- Driven gear of the first reduction in a wheel drive: 3.55 to 1 from a 20-tooth motor pinion.
- Pinion: normal module 1.75, right-hand helix of 13.8 degrees, at 82 mm centres.
- Datum: the bearing cone that the gear sits on, z = 0. The pinion's teeth run from z = 3 to 26.
- Shaft: a 25 mm ground land up to z = 4, an involute spline (module 0.8, 28 teeth) from z = 13 to 22, and a lock nut from z = 24.
- Below: a fixed 92 mm flange with a 52 mm bore, up to z = 6.5. Its four M6 heads, on a 77 mm circle at 30, 150, 210 and 330 degrees, reach z = 12.5.
- Chamber: 141 mm across, with its lid at z = 26.
- Torque: 28 N m rated, 79 N m peak, both ways, at 845 rpm in oil.
- Flanks can't be ground after hardening.
- Build rate: 400 a year.

Twenty pinion teeth at 3.55 to 1 give 71 teeth, 131.5 mm over the tips. That leaves almost 5 mm to the chamber wall.

The gear is hobbed in 16MnCr5 and case-hardened. Its flanks can't be corrected afterwards, so the teeth are cut 0.12 mm thin to leave room for distortion. Tumbling smooths them, and only the 25 mm pilot is ground.

The fixed flange and its screw heads stand where a solid gear would be. The underside is therefore recessed to 108 mm diameter and up to z = 15, which clears the heads by 2.5 mm. A 9 mm web remains at the top, with a 20 mm toothed face hanging from it.

The spline carries the torque: 79 N m on half its teeth is about 40 MPa. The pilot does the centring. Six 14 mm holes lie on the screws' circle, so a key reaches all four screws with the gear in place.

The model, in FreeCAD:

```python
"""Helical gear."""

import math
import FreeCAD as App
import Part
from FreeCAD import Vector

LEAD = 0.5  # lead-in chamfer
BEVEL_BEARING = dict(bore=25, od=52, width=16.25, cone=15, cup=13, abutment=31, rollers=16, roller=6.3)  # 30205
CENTRES = 82  # the motor pinion's axis to this gear's
HELICAL_MODULE, MOTOR_TEETH, GEAR_TEETH, HELICAL_BACKLASH = 1.75, 20, 71, 0.12
HELIX = math.degrees(math.acos(HELICAL_MODULE * (MOTOR_TEETH + GEAR_TEETH) / (2 * CENTRES)))
GEAR_SPLINE = dict(module=0.8, teeth=28, pilot=4, neck=9)
HUB_TEETH = 0.75
SLEEVE_PCD = 77
GEAR_HUB, GEAR_H, GEAR_FACE = 40, 24, 20
GEAR_RIM, GEAR_WEB, GEAR_HOLE, GEAR_HOLES = 108, 9, 14, 6
MESH = GEAR_H - GEAR_FACE / 2
UP = Vector(0, 0, 1)


def polar(r, angle):
    return Vector(r * math.cos(math.radians(angle)), r * math.sin(math.radians(angle)), 0)


def circle_of(d, angles):
    return [polar(d / 2, a) for a in angles]


def spaced(count, first=0.0):
    return [first + 360 * k / count for k in range(count)]


def section(profile):
    """Half the section of a round piece, from corners (diameter, z)."""
    points = [Vector(d / 2, 0, z) for d, z in profile]
    return Part.Face(Part.makePolygon([*points, points[0]]))


def pitch_d(module, teeth, helix=0.0):
    return module * teeth / math.cos(math.radians(helix))


def gear_outline(module, teeth, backlash, helix=0.0, addendum=1.0, dedendum=1.25):
    """Involute teeth; the first points along x."""
    pitch = pitch_d(module, teeth, helix) / 2
    pressure = math.atan(math.tan(math.radians(20)) / math.cos(math.radians(helix)))
    base, root, tip = pitch * math.cos(pressure), pitch - dedendum * module, pitch + addendum * module

    def flank(r, tooth, side):
        lean = math.acos(base / r)
        half = math.pi / 2 / teeth - backlash / (2 * pitch) + math.tan(pressure) - pressure - math.tan(lean) + lean
        return polar(r, 360 * tooth / teeth + side * math.degrees(half))

    steps = [root + (tip - root) * f for f in (0, 0.15, 0.4, 0.7, 1)]

    def involute(tooth, side):
        curve = Part.BSplineCurve()
        curve.interpolate([flank(r, tooth, side) for r in steps])
        return curve.toShape()

    edges = []
    for k in range(teeth):
        edges.append(involute(k, -1))
        edges.append(Part.Arc(flank(tip, k, -1), polar(tip, 360 * k / teeth), flank(tip, k, 1)).toShape())
        edges.append(involute(k, 1))
        edges.append(Part.Arc(flank(root, k, 1), polar(root, 360 * (k + 0.5) / teeth), flank(root, k + 1, -1)).toShape())
    return Part.Wire(edges)


def spline_d(spline, modules):
    """The diameter that lies so many modules outside a spline's pitch circle."""
    return spline["module"] * (spline["teeth"] + 2 * modules)


def hub_spline(spline):
    """The hole in a hub."""
    return Part.Face(gear_outline(spline["module"], spline["teeth"], 0, addendum=1.2, dedendum=HUB_TEETH))


def helix_lead(teeth):
    return math.pi * pitch_d(HELICAL_MODULE, teeth, HELIX) / math.tan(math.radians(HELIX))


def helical_teeth(teeth, hand, low, high, mesh):
    """A helical rim; at the height of the mesh its first tooth points along x."""
    lead = helix_lead(teeth)
    twist = hand * 360 / lead
    spine = Part.Wire(Part.makeLine(Vector(0, 0, 0), Vector(0, 0, high - low)))
    helix = Part.Wire(Part.makeHelix(lead, high - low, 1, 0, hand < 0).Edges)
    sweep = Part.BRepOffsetAPI.MakePipeShell(spine)
    sweep.setAuxiliarySpine(helix, True, 0)
    sweep.add(gear_outline(HELICAL_MODULE, teeth, HELICAL_BACKLASH, HELIX))
    sweep.build()
    sweep.makeSolid()
    return sweep.shape().rotated(Vector(0, 0, 0), UP, twist * (low - mesh)).translated(Vector(0, 0, low))


GEAR_HOLE_PLACES = circle_of(SLEEVE_PCD, spaced(GEAR_HOLES, 30))
GEAR_BORE, GEAR_MINOR, GEAR_STEP = BEVEL_BEARING["bore"], spline_d(GEAR_SPLINE, -HUB_TEETH), GEAR_SPLINE["pilot"] + GEAR_SPLINE["neck"]
GEAR_BORES = [
    (GEAR_MINOR + 2 * LEAD, GEAR_H),
    (GEAR_MINOR, GEAR_H - LEAD),
    (GEAR_MINOR, GEAR_STEP + LEAD),
    (GEAR_MINOR + 2 * LEAD, GEAR_STEP),
    (GEAR_BORE, GEAR_STEP),
    (GEAR_BORE, LEAD),
    (GEAR_BORE + 2 * LEAD, 0),
]

rim = GEAR_H - GEAR_FACE
gear = helical_teeth(GEAR_TEETH, -1, rim, GEAR_H, MESH)
gear = gear.cut(Part.makeCylinder(GEAR_RIM / 2, GEAR_H - GEAR_WEB))
gear = gear.fuse(Part.makeCylinder(GEAR_HUB / 2, GEAR_H - 1))
gear = gear.cut(section([(0, GEAR_H), *GEAR_BORES, (0, 0)]).revolve(Vector(0, 0, 0), UP, 360))
gear = gear.cut([Part.makeCylinder(GEAR_HOLE / 2, GEAR_H, place) for place in GEAR_HOLE_PLACES])
gear = gear.cut(hub_spline(GEAR_SPLINE).extrude(UP * GEAR_H))

result = gear
Part.show(result)
```
